The door of a laboratory furnace needs a grip that a gloved hand can pull. The door turns on upright hinges, and the grip sits upright near its free edge.

Datum: the outer face of the door's skin, which is 1.5 mm steel. The skin has two 4.5 mm holes, one above the other and 160 mm apart, reached from inside the door; M4 × 10 screws come through them. The grip may stand out 40 mm at most. Give the fingers at least 20 mm of depth and 120 mm of length.

Normal pulls are below 30 N. The worst case is a careless 150 N tug at the middle of the grip while the door is latched. The skin may reach 70 °C, and the surface is wiped with alcohol. One per furnace, 300 a year.

A bow with two feet on the 160 mm holes puts each screw straight into a leg. It is milled from 6061-T6 bar and left bare, which stands up to alcohol; at 300 a year a casting die would not pay.

The bow stands out 32 mm and is 8 mm thick, so the fingers have 24 mm of depth and 152 mm between the legs.

Its section is 15 × 8 mm. Taken as a beam free to turn at its feet, a 150 N tug gives 150 × 160 / 4 = 6,000 N·mm. With its edges rounded, the section has about 149 mm³, so the stress is 40 MPa, far below what this alloy bears.

Each foot has an M4 hole 11 mm deep. The screw enters by 8.5 mm and does not bottom.

The inside corners have 6 mm radii, for a stout cutter. All long edges are rounded by 2 mm for the hand.

CAD program (FreeCAD, mm):

```python
"""Handle."""

import math

import FreeCAD as App
import Part
from FreeCAD import Vector

HANDLE_PITCH = 160
HANDLE_OUT = 32
HANDLE_W = 15
HANDLE_T = 8
HANDLE_R = 6
HANDLE_EDGE = 2
HANDLE_THREAD = 11


def grid(x_pitch, y_pitch, columns=2, rows=2):
    return [((i - (columns - 1) / 2) * x_pitch, (j - (rows - 1) / 2) * y_pitch) for i in range(columns) for j in range(rows)]


def holes(shape, place, points, d, reach):
    """Cuts holes in the shape, at points of a plane and reach deep to both sides of it."""
    for x, y in points:
        hole = Part.makeCylinder(d / 2, 2 * reach, Vector(x, y, -reach))
        shape = shape.cut(hole.transformed(place.toMatrix()))
    return shape


def arch(width, height, radius):
    """Block standing on y = 0, HANDLE_W thick about z = 0, with its two far corners rounded."""
    x, z = width / 2, -HANDLE_W / 2
    cx, cy = x - radius, height - radius
    k = radius * math.sqrt(0.5)
    right_start, right_end = Vector(x, cy, z), Vector(cx, height, z)
    left_start, left_end = Vector(-cx, height, z), Vector(-x, cy, z)
    foot_left, foot_right = Vector(-x, 0, z), Vector(x, 0, z)
    outline = Part.Wire([
        Part.LineSegment(foot_right, right_start).toShape(),
        Part.Arc(right_start, Vector(cx + k, cy + k, z), right_end).toShape(),
        Part.LineSegment(right_end, left_start).toShape(),
        Part.Arc(left_start, Vector(-cx - k, cy + k, z), left_end).toShape(),
        Part.LineSegment(left_end, foot_left).toShape(),
        Part.LineSegment(foot_left, foot_right).toShape(),
    ])
    return Part.Face(outline).extrude(Vector(0, 0, HANDLE_W))


handle = arch(HANDLE_PITCH + HANDLE_T, HANDLE_OUT, HANDLE_R + HANDLE_T).cut(
    arch(HANDLE_PITCH - HANDLE_T, HANDLE_OUT - HANDLE_T, HANDLE_R)
)

# long edges of both flat sides, without those at the feet
edges = [
    e for e in handle.Edges
    if abs(abs(e.CenterOfMass.z) - HANDLE_W / 2) < 1e-4 and e.CenterOfMass.y > 1
]
handle = handle.makeFillet(HANDLE_EDGE, edges)

feet = App.Placement(Vector(0, 0, 0), App.Rotation(Vector(1, 0, 0), 90))
handle = holes(handle, feet, grid(HANDLE_PITCH, 0, 2, 1), 4, HANDLE_THREAD)

result = handle
Part.show(result)
```
